The bell is the rotating shell of a small outrunner motor and drives the propeller, which sits on top with a 3 mm bore and an M3 nut, pulls up with 4.5 N and takes up to 0.047 N m; the bare motor reaches 54,000 rpm. Heights are from the motor's mounting face: the shaft's 3.018 mm press seat starts at a collar at 9 mm and the propeller sits at 12.3 mm, a steel ring 19.34 mm across is bonded in from 4 to 9 mm, and twelve magnets, 0.5 mm thick and 22 degrees wide on an inner radius of 8.15 mm, line that ring up to 9.6 mm and must be evenly spaced. Fixed coils reach 9.95 mm high and 7.4 mm from the axis, their 16 mm core 9.1 mm, the shell must stay within 22 mm diameter and above 3 mm, and 4,000 are needed a year.

At this speed the bore, the ring's seat and the outside must run true, so they are turned, in 7075 for low weight. Pockets and slots are milled afterwards.

The hub is 7 mm across and 3.3 mm long, with a 3 mm bore pressed on the shaft up to its collar. The ring slides into a 19.38 mm bore and stops on a shoulder at 9 mm. Twelve shallow pockets in that shoulder, 0.6 mm deep, take the magnets' ends with 0.05 mm of play a side. They space the magnets and stop them endwise, so no jig is needed for bonding.

The ceiling is milled up to 10.6 mm, 0.65 mm above the coils. Fifteen slots lighten the crown and open it to air over the coils; the spokes between them carry the torque from the ring to the hub, about 0.9 N each at the hub's edge (0.047 N m / 3.5 mm / 15). The shell bulges from 20.3 mm at its ends to 20.9 mm at mid-height. Five small dimples round the bore give the propeller's hub some grip.

The model, in CadQuery:

```python
"""Bell."""

from math import radians, tan
import cadquery as cq

STATOR_D = 16
POLES = 12
AIR_GAP = 0.15
MAGNET_T = 0.5
MAGNET_ARC = 22
RING_T = 1
BOND = 0.02
MAGNET_R = STATOR_D / 2 + AIR_GAP
RING_R = MAGNET_R + MAGNET_T + BOND
BELL_BORE = 2 * (RING_R + RING_T + BOND)
BELL_Z, BELL_FLOOR, BELL_RIM, BELL_TOP = 4, 9, 11, 12.3  # the floor is the hub's face and the flux ring's shoulder
HUB_D, COIL_ROOM_D, BELL_CEILING, SLOT_FLOOR, LEAD_IN = 7, 16.6, 10.6, 10.3, 0.15  # the ceiling clears the coils by 0.65
MAGNET_TOP, MAGNET_PLAY, POCKET_X, POCKET_R = 9.6, 0.05, (6.4, 9.55), 0.76  # pockets in the floor space the magnets and stop them endwise
BELL_D, BELL_END_D, BELL_SEAT_D, BELL_CROWN_R = 20.9, 20.3, 7, 24
BELL_SLOTS, BELL_SLOT = 15, [(1.5, 0, 0.55), (6.4, -1, 6), (13.5, 0, 0.6), (6.4, 1, 6)]
DIMPLES, DIMPLE_R, DIMPLE_BALL, DIMPLE_DEPTH = 5, 2.6, 2, 0.25
SHAFT_D = 3


def outline(corners):
    points = [c[:2] for c in corners]
    shape = cq.Sketch().polygon(points + points[:1])
    for x, y, radius in corners:
        shape = shape.reset().vertices(cq.selectors.NearestToPointSelector((x, y, 0))).fillet(radius)
    return shape.reset()


def ring_of(corners, count, z, height):
    tool = cq.Workplane("XY", origin=(0, 0, z)).placeSketch(outline(corners)).extrude(height).val()
    return cq.Workplane("XY").polarArray(0, 0, 360, count).eachpoint(lambda loc: tool.moved(loc))


MAGNET_POCKET = [(x, side * (x * tan(radians(MAGNET_ARC / 2)) + MAGNET_PLAY), POCKET_R) for side in (-1, 1) for x in POCKET_X[::-side]]

bell = (
    cq.Workplane("XZ")
    .moveTo(BELL_SEAT_D / 2, BELL_TOP)
    .lineTo(SHAFT_D / 2, BELL_TOP)
    .lineTo(SHAFT_D / 2, BELL_FLOOR + LEAD_IN)
    .lineTo(SHAFT_D / 2 + LEAD_IN, BELL_FLOOR)
    .lineTo(BELL_BORE / 2, BELL_FLOOR)
    .lineTo(BELL_BORE / 2, BELL_Z + LEAD_IN)
    .lineTo(BELL_BORE / 2 + LEAD_IN, BELL_Z)
    .lineTo(BELL_END_D / 2, BELL_Z)
    .threePointArc((BELL_D / 2, (BELL_Z + BELL_RIM) / 2), (BELL_END_D / 2, BELL_RIM))
    .radiusArc((BELL_SEAT_D / 2, BELL_TOP), -BELL_CROWN_R)
    .close()
    .revolve(360, (0, 0, 0), (0, 1, 0))
)

# room over the coils, round the hub
coil_room = (
    cq.Workplane("XY", origin=(0, 0, BELL_FLOOR))
    .circle(COIL_ROOM_D / 2)
    .circle(HUB_D / 2)
    .extrude(BELL_CEILING - BELL_FLOOR)
)
bell = bell.cut(coil_room)

# the magnets' pockets
bell = bell.cut(ring_of(MAGNET_POCKET, POLES, BELL_FLOOR, MAGNET_TOP - BELL_FLOOR))
bell = bell.cut(ring_of(BELL_SLOT, BELL_SLOTS, SLOT_FLOOR, BELL_TOP - SLOT_FLOOR + 1))

# grip for the propeller's hub
dimples = (
    cq.Workplane("XY", origin=(0, 0, BELL_TOP + DIMPLE_BALL / 2 - DIMPLE_DEPTH))
    .polarArray(DIMPLE_R, 180 / BELL_SLOTS, 360, DIMPLES)
    .sphere(DIMPLE_BALL / 2, combine=False)
)
result = bell.cut(dimples)
```
